- Job: one half of a clamp that joins a drone's landing leg to a crossbar.
- Datum: where the two tube axes meet. y runs up the leg, x toward the bar, and z is square to the plane of both axes.
- Leg: 25 mm tube along y, passing through.
- Crossbar: 20 mm tube in the same plane, 6.7° from x toward +y on average: 6.9° at the front legs and 6.5° at the rear ones. The same half serves both. The bar ends 15 mm from the datum and has a 3.8 mm cross hole 44 mm out.
- Other half: on the -z side, its face 0.25 mm below the plane. It has 2.8 mm pilot holes for 3.5 mm screws at (20, 23), (21, -19) and (43.7, 5.1).
- Load: a landing on two legs puts 760 N down each. The leg leans 7°, which puts a front foot 54 mm outboard of the leg's top, and the bar ties the leg 185 mm below that top. On slippery ground about 760 × 54 / 185 = 220 N therefore pulls along the bar.
- Mud, fertiliser, daily hosing.
- 120,000 a year.

The bar's pull is small, but the joint must not slip or turn after years of landings. I mould the half in PA6-GF30: it is stiff, doesn't corrode, and needs no machining.

The shell is 3 mm thick and follows both tubes, with a 25 mm bore for the leg and 20.3 mm for the bar. It grips about 84 mm of leg, so the joint resists racking. A 2.75 mm flange fills the corners between the tubes and carries two screws close to the leg.

The face stops 0.25 mm above the middle plane. The two halves therefore never meet, and the screws load the leg. The bar has 0.15 mm of room all round, so friction can't be trusted to hold it. The third screw passes through a boss 14 mm high and the bar's cross hole, and keys it.

All three tube openings run out to the edge, so one core forms the inside without slides.

The model, in build123d:

```python
"""Tee clamp. One half of the clamp between leg and crossbar; the screws cut their thread in the other half."""

from math import cos, radians, sin, tan
from build123d import *

SKID_D = 25
BAR_D = 20
TEE_PEG = 44  # a screw through each clamp keys the crossbar
TEE_SKEW = 6.7
TEE_SCREWS = [(20, 23), (21, -19)]
SLIT = 0.25  # each half of a split clamp stands so far off its middle
CUT, KEEP = Mode.SUBTRACT, Mode.INTERSECT


def polar(r, angle):
    return r * cos(radians(angle)), r * sin(radians(angle))


def rect(length, width, x=0, y=0):
    return [(x + a * length / 2, y + b * width / 2) for a, b in ((1, 1), (-1, 1), (-1, -1), (1, -1))]


def sketch(points, r=0):
    """A polygon with its corners rounded."""
    area = sum(a[0] * b[1] - a[1] * b[0] for a, b in zip(points, points[1:] + points[:1]))
    with BuildSketch() as s:
        Polygon(*(points if area > 0 else points[::-1]), align=None)
        if r:
            fillet(s.vertices(), r)
    return s.sketch.face()


def prism(outline, z, h, draft=0, r=0, mode=Mode.ADD, on=Plane.XY, at=(Location(),)):
    """Extrudes an outline from z by h (downward if negative), narrowing by the draft."""
    face = outline if isinstance(outline, Face) else sketch(outline, r)
    h = round(h, 4)
    solid = Solid.extrude_taper(face, (0, 0, abs(h)), draft) if draft else Solid.extrude(face, (0, 0, abs(h)))
    solid = solid.mirror(Plane.XY) if h < 0 else solid
    add([on.location * place * Pos(0, 0, z) * solid for place in at], mode=mode)


def post(d, z, h, draft=0, at=((0, 0),), mode=Mode.ADD, on=Plane.XY):
    """Round bosses or cored holes, d across at z, narrowing over h (downward if negative)."""
    planes = [Plane((x, y, z), x_dir=(1, 0, 0), z_dir=(0, 0, h)) for x, y in at]
    tip = d / 2 - abs(h) * tan(radians(draft))
    add([on.location * (Solid.make_cone(d / 2, tip, abs(h), p) if draft else Solid.make_cylinder(d / 2, abs(h), p)) for p in planes], mode=mode)


def trim(plane):
    """Cuts away all that lies behind the plane."""
    prism(rect(3000, 3000), 0, -1500, mode=CUT, on=plane)


def other_hand(piece):
    with BuildPart() as p:
        add(piece.mirror(Plane.XZ))
    return p.part


TEE_KEY, TEE_BOSS = polar(TEE_PEG, TEE_SKEW), 14


def tee_body(inset=0):
    branch = Plane((0, 0, 0), z_dir=(*polar(1, TEE_SKEW), 0))
    with BuildPart() as p:
        post(SKID_D + 6 - 2 * inset, -80, 160, on=Plane.XZ)
        post(BAR_D + 6 - 2 * inset + 0.3, 0, 90, on=branch)
        if not inset:
            prism([(0, -38), (15, -38), (40, -8), (40, 16), (15, 40), (0, 40)], 0, 3, 2)
            prism(rect(70, 84, 15), 0, 20, 2, mode=KEEP)
    return p.part


threaded = False

with BuildPart() as p:
    add(tee_body())
    post(8, 0, 9 if threaded else 4, 1, at=TEE_SCREWS)
    post(8.4, 6, (19 if threaded else TEE_BOSS) - 6, 1, at=[TEE_KEY])
    add(tee_body(3), mode=CUT)
    post(2.8 if threaded else 3.9, 0, 10, 0.5, at=TEE_SCREWS, mode=CUT)
    post(2.8 if threaded else 3.9, 9, 10, 0.5, at=[TEE_KEY], mode=CUT)
    trim(Plane.XY.offset(SLIT))

result = other_hand(p.part) if threaded else p.part
```
